Please design a cover that keeps swarf and dust thrown up by a drive wheel out of the electrics of a low indoor vehicle.

The datum is the top of the steel base plate, below the axle. The wheel is 150 across and 40 wide, with its axle 40 above the datum, and it rises and falls by 10. It comes up through an opening in the plate, 156 long and 69 wide, centred under the axle lengthwise. The wheel's inner face is 5 from the opening's inner edge. For a wheel change it slides 21 outward under the cover and drops through the opening.

The plate has four M4 threads, 99 ahead of and behind the axle, at 31 and 62 from the opening's inner edge. A side rail stands 77.5 from that edge. There is no load beyond the dirt. 600 a year.

An arch over the wheel is enough, since the dirt flies off the tread. It is a strip of 1.5 mm galvanised DX51D, laser cut, with two bent feet and a rolled top. The zinc protects it without painting.

Inside it is 176 long and 131 high. The wheel's top reaches 40 + 75 + 10 = 125, so about 6 stays free at full rise. The upper corners are rolled to R70, roughly along the wheel.

The width is 66. It starts level with the wheel's inner face and ends 5 beyond the wheel's outer face when that has slid 21 outward, so the guard stays in place during a wheel change. The side rail is still 6.5 away.

The feet reach out to 106 from the axle and take the four M4 screws in 4.5 mm holes, clear of the bends.

The part in CadQuery (millimetres):

```python
"""Wheel guard.

The origin is on the base plate's top, below the axle, at the middle of the guard's width: 38 outward from the opening's inner edge.
x points outward, y along the vehicle and z up.
"""

import cadquery as cq

THIN = 1.5
CLEAR = {3: 3.4, 4: 4.5, 5: 5.5, 6: 6.6, 8: 9, 10: 11}
SIDES = (1, -1)
GUARD_W = 66
GUARD_SPAN = 176
GUARD_H = 131
GUARD_R = 70
GUARD_FOOT = 106
GUARD_SCREWS = [(x, s * 99) for x in (-7, 24) for s in SIDES]


def hat(span, height, top_r, foot, t, width):
    """A bent hat: span and height inside, top corners of top_r, feet out to foot."""
    half = span / 2
    return (
        cq.Workplane("YZ")
        .moveTo(half + 2 * t, 0)
        .lineTo(foot, 0)
        .lineTo(foot, t)
        .lineTo(half + 2 * t, t)
        .radiusArc((half + t, 2 * t), t)
        .lineTo(half + t, height - top_r)
        .radiusArc((half - top_r, height + t), -top_r - t)
        .lineTo(0, height + t)
        .lineTo(0, height)
        .lineTo(half - top_r, height)
        .radiusArc((half, height - top_r), top_r)
        .lineTo(half, 2 * t)
        .radiusArc((half + 2 * t, 0), -2 * t)
        .close()
        .extrude(width / 2, both=True)
        .mirror("XZ", union=True)
    )


guard = hat(GUARD_SPAN, GUARD_H, GUARD_R, GUARD_FOOT, THIN, GUARD_W)
screw_holes = cq.Workplane("XY").pushPoints(GUARD_SCREWS).circle(CLEAR[4] / 2).extrude(THIN)

result = guard.cut(screw_holes)
```
